In a powered walker's base, the foot of a lifting column hangs between two cross members, and this piece bridges them on one side. Take the rear face of the front member, at its underside, as datum: the second member's front face is 138.6 mm behind it, and both are steel box tubes 44.45 mm high. A steel foot plate, 90 mm long and 9.5 mm thick, joins the piece's inner side; the middle of its top lies 47 mm back and 24 mm up, and it falls 10° to the rear. The column's flange is bolted down on the foot plate, and its edge is 1.5 mm from the piece. A flat deck lies on top of the tubes. A patient sinking onto one side loads this piece with up to 260 N m, tilting the foot backward, and 1.7 kN down. We need 40 a year, for dry indoor use.

The piece is a short beam between two tubes, loaded on its flat side by a tilted plate. A plain upright plate does that, laser-cut from the same S355 as the frame and welded at both ends and to the foot plate.

It is 138.6 mm long to fill the gap, 42.45 mm high and 4.76 mm thick. The top is flush with the tubes, so the deck lies flat; the lower edge stops 2 mm above their underside. The tilted foot plate spans heights of about 7 to 32 mm, so there is room for a fillet weld below it. Above it there is none, as the column's flange would sit on the weld: the foot plate's upper edge must get a 5 mm bevel along this piece, and the weld that fills it must be ground flush before the column is bolted on.

The couple gives at most 260 × 91/138.6 = 171 N m and the downward load 53 N m. Over a section modulus of 4.76 × 42.45²/6 = 1,430 mm³, together they make 157 MPa, under half of the yield strength. It has no holes or bends, so one shape serves both sides.

CAD program (CadQuery, mm):

```python
"""Gusset, drawn lying flat: x runs to the rear, y up and z through its thickness. The brief's datum is at x = -419.3, y = 147.775."""

import cadquery as cq

PLATE = 4.76
RAIL_W = 25.4
RAIL_H = 44.45
FRAME_Z = 170
FRONT_Y, CROSS_Y = -432, -268
FRAME_TOP, FRAME_BOTTOM = FRAME_Z + RAIL_H / 2, FRAME_Z - RAIL_H / 2

x0, x1 = FRONT_Y + RAIL_W / 2, CROSS_Y - RAIL_W / 2
y0, y1 = FRAME_BOTTOM + 2, FRAME_TOP

result = cq.Workplane("XY", origin=(x0, y0, 0)).box(x1 - x0, y1 - y0, PLATE, centered=False)
```
